One side of a robot's forearm holds a belt drive and the tail of a motor. This part closes that side against coolant, IP67.

Datum: the forearm's side face at the wrist axis; x runs to the elbow, z up.

- Side face: x = −41 to 254, up to 104 high, rounded at the wrist. The gasket is 0.4 when squeezed.
- Nine M3 threads: (−37, 0), (0, ±37), (74, ±42), (147, ±47), (234, ±41).
- Pulleys at x = 0 and 120, 41 and 32 across, and their belt stand 4 out of the face.
- A motor's tail, 44 square, stands 9 out at x = 187.5.
- Tool hoses pass through a 23 × 14 slot at (52, 0), which must stay sealed from the belt. The forearm's wall round it, 2.5 thick, ends flush with the side face and has its own gasket, also 0.4 when squeezed.
- Two hose clips need M3 threads at (79, 24) and (104, 24).
- 300 a year.

The cover needs two depths, a sealed tunnel and thread bosses in one piece. Sand casting in A356 gives all of them with a cheap pattern at 300 a year; the joint face is then milled.

Most of the cover is 8.6 high with a 3 mm wall, so its roof lies 6 above the side face and 2 clear of the pulleys. Over the motor it bulges to 14.6, which leaves 3 above the tail. Keeping the rest low keeps the forearm slim.

Around the hose slot a wall of about 3 mm comes down to the joint face, so hoses cross the belt room in their own tunnel. The slot's mouth is chamfered to spare them.

At the nine screws the metal is 3.6 thick under 9 mm spot faces, which sinks the heads. The clip threads sit in small raised bosses with metal behind them. Cast walls have 3° of draft; the slot is straight, and is milled out afterwards.

CAD program (CadQuery, mm):

```python
"""Near cover, lying on its joint face: x is the brief's x, y is its z, and z points out of the forearm, from 0.4 off the side face."""

import math
import cadquery as cq

DRAFT = 3
PITCH = {3: 0.5, 4: 0.7, 5: 0.8, 6: 1, 8: 1.25, 10: 1.5, 12: 1.75, 16: 2}
CLEARANCE = {3: 3.4, 4: 4.5, 5: 5.5, 6: 6.6, 8: 9, 10: 11, 12: 13.5, 16: 18}


def oblong(x0, x1, y0, y1, radius):
    return [(x0, y0, radius), (x1, y0, radius), (x1, y1, radius), (x0, y1, radius)]


def centred(width, height, radius):
    return oblong(-width / 2, width / 2, -height / 2, height / 2, radius)


def slot(length, width, x=0, y=0):
    return oblong(x - length / 2, x + length / 2, y - width / 2, y + width / 2, min(length, width) / 2)


def with_other_half(corners):
    """Corners below the x axis, from left to right, and their mirror images."""
    return corners + [(x, -y, r) for x, y, r in reversed(corners)]


FORK_R = 41
CABLE_SLOT_AT, CABLE_SLOT, SLOT_WALL = (52, 0), (23, 14), 2.5
SIDE_COVER = with_other_half([(-FORK_R, -38, 40.5), (150, -51.5, 700), (249, -49.5, 13)])
SIDE_COVER_ROOM = with_other_half([(-31, -29, 28), (150, -40, 500), (228, -38, 10), (242, -24, 8)])
SIDE_COVER_THICK = 8.6
SIDE_COVER_WALL = 3
SIDE_COVER_SEAT = 3.6
BULGE = [(58, -40, 4), (150, -46, 400), (243, -45, 10), (243, 43, 10), (112, 41, 150)]
BULGE_CROWN, BULGE_HEIGHT = [(96, -26, 4), (150, -30, 400), (226, -29, 8), (226, 30, 8), (132, 29, 90)], 14.6
SIDE_COVER_SPOTS = [(-37, 0), *[(x, s * z) for x, z in ((0, 37), (74, 42), (147, 47), (234, 41)) for s in (-1, 1)]]
CLIP_HOLES, CLIP_SEAT = [(79, 24), (104, 24)], SIDE_COVER_THICK + 1
CLIP_BOSS = [(0, SIDE_COVER_THICK - 1), (6, SIDE_COVER_THICK - 1), (5, CLIP_SEAT), (0, CLIP_SEAT)]


def outline(corners, z):
    """A closed outline at height z from its corners (x, y, radius)."""
    points = [cq.Vector(x, y) for x, y, _ in corners]
    sketch, end = cq.Workplane("XY", origin=(0, 0, z)), None
    for k, (p, (_, _, radius)) in enumerate(zip(points, corners)):
        u, v = (points[k - 1] - p).normalized(), (points[(k + 1) % len(points)] - p).normalized()
        half = u.getAngle(v) / 2
        reach = radius / math.tan(half)
        start = p + u * reach
        crown = p + (u + v).normalized() * (radius / math.sin(half) - radius)
        if end is None:
            sketch = sketch.moveTo(start.x, start.y)
        elif (start - end).Length > 1e-6:
            sketch = sketch.lineTo(start.x, start.y)
        end = p + v * reach
        sketch = sketch.threePointArc((crown.x, crown.y), (end.x, end.y))
    return sketch.close().val()


def inset(corners, by):
    """The same outline, smaller all round."""
    points = [cq.Vector(x, y) for x, y, _ in corners]
    smaller = []
    for k, (p, (_, _, radius)) in enumerate(zip(points, corners)):
        u, v = (p - points[k - 1]).normalized(), (points[(k + 1) % len(points)] - p).normalized()
        m, n = cq.Vector(-u.y, u.x), cq.Vector(-v.y, v.x)
        q = p + (m + n) * (by / (1 + m.dot(n)))
        smaller.append((q.x, q.y, radius - by))
    return smaller


def loft(lower, z0, upper, z1):
    return cq.Workplane(obj=cq.Solid.makeLoft([outline(lower, z0), outline(upper, z1)], True))


def drafted(corners, z, depth, draft=DRAFT):
    """A cast boss that stands at height z (below it, if depth is negative) and narrows by the draft."""
    return loft(corners, z, inset(corners, abs(depth) * math.tan(math.radians(draft))), z + depth)


def rods(spots, diameter, start, end):
    return cq.Workplane("XY", origin=(0, 0, start)).pushPoints(spots).circle(diameter / 2).extrude(end - start)


def tap(body, spots, z, size, length):
    """The tapped holes of a set of screws."""
    thread = math.ceil(length + 1.5 * PITCH[size])
    drilled = thread + math.ceil(2 * PITCH[size])
    return body.cut(rods(spots, size, z - thread, z)).cut(rods(spots, size - PITCH[size], z - drilled, z - thread))


def cable_slot(wall=0):
    return slot(CABLE_SLOT[0] + 2 * wall, CABLE_SLOT[1] + 2 * wall, *CABLE_SLOT_AT)


def side_cover_skin():
    skin = drafted(SIDE_COVER, 0, SIDE_COVER_THICK).faces(">Z").edges().fillet(4)
    skin = skin.union(loft(BULGE, SIDE_COVER_THICK - 1, BULGE_CROWN, BULGE_HEIGHT))
    skin = skin.faces(">Z").edges().fillet(3)
    boss = cq.Workplane("XZ").polyline(CLIP_BOSS).close().revolve(360, (0, 0), (0, 1))
    for x, y in CLIP_HOLES:
        skin = skin.union(boss.translate((x, y, 0)))
    return skin


def side_cover_room():
    depth = SIDE_COVER_THICK - SIDE_COVER_WALL
    room = drafted(SIDE_COVER_ROOM, 0, depth).faces(">Z").edges().fillet(2)
    room = room.union(loft(inset(BULGE_CROWN, -5), depth - 1, inset(BULGE_CROWN, 2), BULGE_HEIGHT - SIDE_COVER_WALL))
    room = room.cut(drafted(cable_slot(SLOT_WALL + 0.5), depth + 1, -depth - 2))
    column = drafted(centred(8.4, 8.4, 4.1), SIDE_COVER_THICK, -SIDE_COVER_THICK - 1)
    for x, y in CLIP_HOLES:
        room = room.cut(column.translate((x, y, 0)))
    return room


def make_near_cover():
    cover = (
        side_cover_skin()
        .cut(side_cover_room())
        .cut(cq.Workplane("XY").center(*CABLE_SLOT_AT).slot2D(*CABLE_SLOT).extrude(BULGE_HEIGHT))
        .cut(drafted(cable_slot(1.5), SIDE_COVER_THICK + 0.5, -1.5, draft=45))
        .cut(rods(SIDE_COVER_SPOTS, CLEARANCE[3], 0, SIDE_COVER_SEAT))
        .cut(rods(SIDE_COVER_SPOTS, 9, SIDE_COVER_SEAT, BULGE_HEIGHT))
    )
    return tap(cover, CLIP_HOLES, CLIP_SEAT, 3, 3)


result = make_near_cover()
```
